- 400 a year, one in each robot's elbow.
- Carries a small servo motor and lets it slide to tension a short toothed belt.
- Origin: motor shaft, at the motor's mounting face. u points away from the driven pulley, whose axis is at u = -52.5 mm; v is across.
- Motor: 40 mm square, 0.72 kg, 104 mm long. Its pilot is 30 mm across and 2.5 mm high; M3 threads lie at (16.3, 16.3) and (-16.3, -16.3).
- Motor pulley: 40.6 mm across its flanges, beginning 4.5 mm in front of the mounting face.
- Housing: a ledge beside the belt, from v = -21.5 outward, with M4 threads at (-25, -26) and (3, -26). Only the motor's side can be reached with a key.
- Travel: 4 mm along u. The fitter pushes on the motor itself with a force gauge.
- Belt pull: 51 N at peak.
- Closed housing, dry.

Only 4.5 mm separates the motor's face from its pulley, so the plate has to be thin and stiff. A 3 mm sheet of S235 leaves 1.5 mm of air. Laser cutting gives the outline, pilot hole and slots in one go, and zinc plating keeps rust off.

The two motor screws are countersunk, because the belt runs over one of them and the pulley's rim over the edge of the other. The pilot hole is 30.2 mm.

All fixing is on one side, where the ledge is. Two slots, 4.5 mm wide and 8.5 mm long, lie along the belt at v = -26 and give the 4 mm of travel. There an M4 cap head clears the motor's side by 2.5 mm. The peak pull lies in one run of the belt, which can be 26 + 19.1 = 45.1 mm off the screw line. That puts 51 × 45.1 / 28 = 82 N across each screw, which is little for a clamped M4.

The outline is trimmed round the motor, with 6 mm corners. It needs no eye for a spring balance, since the fitter pushes on the motor.

The model, in CadQuery:

```python
"""J4 plate."""

import cadquery as cq

PILOT, PCD, COUNT, MOTOR_SCREW = 30, 46, 2, 3
SMALL_PLATE_T = 3
J4_PLATE_SCREWS = [(u, 26) for u in (-25, 3)]
TENSION = 4  # travel of each motor in its slots
OUTLINE = [(-33, -31), (10, -31), (22, -12), (22, 21), (-12, 21), (-22, 10), (-33, -18)]
SLOTS = [(u, -v) for u, v in J4_PLATE_SCREWS]
SLOT_SCREW = 4
CLEAR = {3: 3.4, 4: 4.5, 5: 5.5, 6: 6.6, 8: 9, 10: 11}


def countersunk(spots, size):
    """For ISO 10642 screws."""
    return spots.cskHole(CLEAR[size], 2.25 * size, 90)


plate_outline = (
    cq.Workplane("XY")
    .polyline(OUTLINE)
    .close()
    .extrude(SMALL_PLATE_T)
    .edges("|Z")
    .fillet(6)
)

pilot = cq.Workplane("XY").circle(PILOT / 2 + 0.1).extrude(SMALL_PLATE_T)
slots = (
    cq.Workplane("XY")
    .pushPoints(SLOTS)
    .slot2D(TENSION + CLEAR[SLOT_SCREW], CLEAR[SLOT_SCREW])
    .extrude(SMALL_PLATE_T)
)
piece = plate_outline.cut(pilot).cut(slots)

motor_ring = piece.copyWorkplane(
    cq.Workplane("XY", origin=(0, 0, SMALL_PLATE_T))
).polarArray(PCD / 2, 45, 360, COUNT)
piece = countersunk(motor_ring, MOTOR_SCREW)

result = piece
```
